The washing head of a facade robot swings about an upright pin and is centred by two coil springs. Each spring stands between two of these seats, one on the head's plate and one on the boom's.

Requirements:
- The plates' faces are 57 mm apart when the head is straight. The pin lies midway between them, and the springs 60 mm to either side of it.
- Spring: 21 mm outside, 2.2 mm wire, 49 mm long when the head is straight.
- The seats also end the swing, at 6° either way, by meeting each other. One pair then takes 880 N.
- Each plate has a 4.5 mm hole on the spring's axis.
- Wet, with no lubrication and no rattle of metal on metal.
- 120 a year.

Seat, guide and stop can be one turned piece. Acetal needs no grease, does not rust and meets its partner quietly.

The flange is 26 across, so the 21 spring rests on it fully, and 4 thick: 57 − 2 × 4 leaves the spring its 49.

The post inside the spring is 15 across, 0.8 clear of the coils all round. Its length sets the stop. Two seats 25 long leave 57 − 50 = 7 between their ends, and the outer edges, some 67 from the pin, close that gap at 7 / 67 = 0.104 rad, or 6°. Spread over the post, 880 N are 5 MPa, but they act at its edge, 7 off the axis, and bend it too: 880 × 7 / 331 mm³ = 19 MPa. The 24 MPa at its root are well below the 65 or so at which acetal yields; the edge that touches first will bed in a little.

A blind M4 thread from the flange's side takes a screw through the plate. Its drill ends 15 deep and leaves the last 10 at the striking end solid.

The model, in FreeCAD:

```python
"""Spring seat."""

import math
import FreeCAD as App
import Part
from FreeCAD import Vector

Z = Vector(0, 0, 1)
PITCH = {3: 0.5, 4: 0.7, 5: 0.8, 6: 1.0, 8: 1.25, 10: 1.5}
SEAT_T = 4
SEAT_L = 25


def drill(piece, points, d, depth=60, way=Z):
    """Plain holes in the piece being built."""
    return piece.cut([Part.makeCylinder(d / 2, depth, Vector(*p), way) for p in points])


def thread_depths(d, reach):
    """How deep the tap and its drill go for a screw that reaches so far."""
    thread = math.ceil(2 * reach + 3.2 * PITCH[d]) / 2
    return thread, thread + math.ceil(4 * PITCH[d]) / 2


def tap(piece, points, d, reach, way=Z):
    """Blind tapped holes in the piece being built."""
    thread, hole = thread_depths(d, reach)
    piece = drill(piece, points, d, thread, way)
    return drill(piece, points, d - PITCH[d], hole, way)


def eased(points, size=0.5):
    """A turned section (radius, z), listed anticlockwise, with its square outer corners chamfered."""
    points = [Vector(r, z, 0) for r, z in points]
    out = []
    for before, p, after in zip(points[-1:] + points, points, points[1:] + points[:1]):
        a, b = (p - before).normalize(), (after - p).normalize()
        corner = [p - a * size, p + b * size] if p.x > 0 and a.cross(b).z > 0.99 else [p]
        out += [(q.x, q.y) for q in corner]
    return out


def turned(section):
    """Revolves a section (radius, z)."""
    points = [Vector(r, 0, z) for r, z in section]
    face = Part.Face(Part.makePolygon(points + points[:1]))
    return face.revolve(Vector(0, 0, 0), Z, 360)


SPRING_SEAT = eased([(0, 0), (13, 0), (13, SEAT_T), (7.5, SEAT_T), (7.5, SEAT_L), (0, SEAT_L)])

seat = turned(SPRING_SEAT)
seat = tap(seat, [(0, 0, 0)], 4, 12)

result = seat
Part.show(result)
```
